Please design the block that carries a camera cradle on a tilt drive, 100 a year. Origin: centre of the drive's output face, x pointing away from the arm, millimetres.

- Output: 62 across, six M6 on a 44 circle, the first straight below the axis, a 28 recess 3 deep, a 5 mm dowel hole on the same circle at 90° from that screw, toward −y. The arm's face is at x=−2.
- Cradle: two 16 mm upright rods at x=38, y=±52, each with a 23 mm washer screwed on its top, which lands on the block and catches the cradle when the rods are let go. Their height must be adjustable with the camera on, by a key from the arm's side; there the arm ends in a round housing, 100 across, on the drive's axis.
- Load: 60 kg, 148 out from the face; drive peak 120 N m.
- Stop: a 19 mm sleeve on the arm, 61 below the axis, x −2 to 13. The block must meet it just beyond the working ±45°.
- Cables pass along the axis to an M16×1.5 socket on the front.

The stop sets the height. A flat underside 32 mm below the axis meets the sleeve when 61 cos θ − 9.5 = 32, at 47 degrees. So the block is 64 mm high, 152 mm wide and 48 mm thick, milled from 6061.

A 62 mm boss, 4 mm tall, bears on the output and keeps the block 6 mm off the arm. A 27.95 mm spigot centres it and a dowel fixes its angle. The six M6 screws are sunk from the front, with 20 mm of metal under their heads.

Each rod slides in a 16 mm bore with a 2 mm slit to the outside. Two M6 screws pinch it, 68 mm from the axis, where a key passes beside the 100 mm housing. Once they are slack, the cradle and its 60 kg slide down until the washers land on the block, so it must be propped first.

Cables run through a 14.5 mm bore, threaded M16 × 1.5 for 14 mm at the front. The load puts about 87 N m on the output face.

CAD program (build123d, mm):

```python
"""Crosshead. The hanger rods slide in its slit eyes to balance the camera; the pinch screws go in from the arm's side, where a key reaches them with the camera on.

The centre of the drive's output face lies at x = -164, y = 0, z = 1560 here; z is up."""

from math import cos, radians, sin
from build123d import *

CLEARANCE = {2.5: 2.9, 3: 3.4, 4: 4.5, 5: 5.5, 6: 6.6, 8: 9, 10: 11}
COUNTERBORE = {4: 7.5, 5: 10, 6: 11}
TIGHT = 0.02
PILOT_FIT = 0.05
CORNERS = range(0, 360, 60)
PILOT_D, PILOT_H, SHORT_DOWEL_L = 28, 3, 12  # the recess in the drive's output, and the dowel's length
TILT_X, TILT_Z = -164, 1560
DOWEL_D = 5
OUTPUT_D = 62
OUTPUT_CIRCLE = 44
CROSSHEAD_X, CROSSHEAD_W, CROSSHEAD_H, CROSSHEAD_GRIP = (-160, -112), 152, 64, 20
CROSSHEAD_TOP = TILT_Z + CROSSHEAD_H / 2
HANGER_X, HANGER_Y, HANGER_D, PINCH_Y, PINCH_Z, PINCH_SINK, SLIT = -126, 52, 16, 68, 15, 7, 2
X = Vector(1, 0, 0)
Z = Vector(0, 0, 1)
STANDING = (Align.CENTER, Align.CENTER, Align.MIN)
HANGING = (Align.CENTER, Align.CENTER, Align.MAX)
BOTH = (-1, 1)


def facing(way, points):
    """Places at the points, with z along way: the mouths of holes and the seats of screws."""
    return [Plane(point, z_dir=way).location for point in points]


def on_top(z, points):
    return facing(Z, [(x, y, z) for x, y in points])


def circle_of(d, angles):
    return [(d / 2 * cos(radians(a)), d / 2 * sin(radians(a))) for a in angles]


def nested(frames, places):
    return [frame * place for frame in frames for place in places]


def holes(d, depth, places):
    with Locations(*places):
        Cylinder(d / 2, depth, align=HANGING, mode=Mode.SUBTRACT)


def reamed(d, depth, places):
    """Blind, and drilled deeper than the reamer goes."""
    holes(d, depth, places)
    holes(round(d - 0.2, 1), depth + 1, places)


def counterbored(m, sink, depth, places):
    holes(CLEARANCE[m], depth, places)
    holes(COUNTERBORE[m], sink, places)


def block(x, y, z, mode=Mode.ADD):
    """A box between the two ends of x, y and z."""
    with Locations((sum(x) / 2, sum(y) / 2, sum(z) / 2)):
        Box(abs(x[1] - x[0]), abs(y[1] - y[0]), abs(z[1] - z[0]), mode=mode)


def about(width, centre=0):
    return centre - width / 2, centre + width / 2


def pad(x, y, radius, plane=Plane.XY):
    with BuildSketch(plane) as sketch:
        with Locations((sum(x) / 2, sum(y) / 2)):
            RectangleRounded(x[1] - x[0], y[1] - y[0], radius)
    return sketch.sketch


def across_x(x):
    """A sketch plane at x, with y to the right and z up."""
    return Plane.YZ.offset(x)


OUTPUT_SCREWS = circle_of(OUTPUT_CIRCLE, CORNERS)
OUTPUT_DOWEL = circle_of(OUTPUT_CIRCLE, [90])
TILT = Plane((TILT_X, 0, TILT_Z), x_dir=-Z, z_dir=-X).location
HANGERS = [(HANGER_X, -HANGER_Y), (HANGER_X, HANGER_Y)]
PINCH_SCREWS = [(a * PINCH_Y, TILT_Z + b * PINCH_Z) for a in BOTH for b in BOTH]


def spigot(d, place):
    """Stands on a face, to enter a recess of d."""
    with Locations(place):
        Cylinder((d - PILOT_FIT) / 2, PILOT_H - 0.2, align=STANDING)


back, front = CROSSHEAD_X
with BuildPart() as head:
    extrude(pad(about(CROSSHEAD_W), about(CROSSHEAD_H, TILT_Z), 6, across_x(back)), front - back)
    with Locations(TILT):
        Cylinder(OUTPUT_D / 2, back - TILT_X, align=HANGING)
    spigot(PILOT_D, TILT)
    reamed(DOWEL_D - TIGHT, SHORT_DOWEL_L / 2, nested([TILT], on_top(0, OUTPUT_DOWEL)))
    face = TILT * Pos(0, 0, TILT_X - front) * Rot(180, 0, 0)
    holes(14.5, front - TILT_X + PILOT_H, [face])
    holes(16, 14, [face])  # M16 x 1.5
    counterbored(6, front - TILT_X - CROSSHEAD_GRIP, front - TILT_X, nested([face], on_top(0, OUTPUT_SCREWS)))
    holes(HANGER_D, CROSSHEAD_H, on_top(CROSSHEAD_TOP, HANGERS))
    counterbored(6, PINCH_SINK, HANGER_X - back, facing(-X, [(back, y, z) for y, z in PINCH_SCREWS]))
    holes(6, front - HANGER_X, facing(X, [(front, y, z) for y, z in PINCH_SCREWS]))
    for side in BOTH:
        block(about(SLIT, HANGER_X), (side * HANGER_Y, side * CROSSHEAD_W), about(2 * CROSSHEAD_H, TILT_Z), Mode.SUBTRACT)

result = head.part
```
